A robot joint's torque sensor is a spoked disc with open windows, and gear grease must not pass through them to the motor and brake behind. The windows lie between 50.4 and 81 mm across; a round pad 40 mm across and 0.6 mm high stands in the disc's middle, the housing's bore is 86 mm, and a lip in that bore, 81 mm inside, stands 0.8 mm over the disc's face. The gear's thin flexing wall passes 2.1 mm above the same face, the disc's hub twists a few hundredths of a millimetre against its rim and must do so freely, and we use 240 a year.

This barrier must seal without adding stiffness to the sensor, which rules out metal. FKM stands up to gear grease and gives easily under so small a twist. A flat ring cut from 1 mm sheet needs no mould.

The housing's lip squeezes the outer edge from 1 to 0.8 mm, or 20%, so assembly makes that seal by itself. The inner edge is bonded to the disc's hub, between the 40 mm pad and the windows.

The ring is 85.4 mm outside and 40.6 mm inside, 0.3 mm a side clear of bore and pad, so that it lies flat. Its top stays 1.1 mm below the gear's flexing wall.

The part in CadQuery (millimetres):

```python
"""Grease diaphragm 25. It covers the sensor's windows and keeps the gear's grease from the motor. It is bonded on the sensor's hub, and the gear housing's lip squeezes its outer edge from 1 to 0.8."""

import cadquery as cq

DIAPHRAGM_T = 1

spline_r = 42.5
boss_r = 20
bore_r = spline_r + 0.5

result = (
    cq.Workplane("XY")
    .circle(bore_r - 0.3)
    .circle(boss_r + 0.3)
    .extrude(DIAPHRAGM_T)
)
```
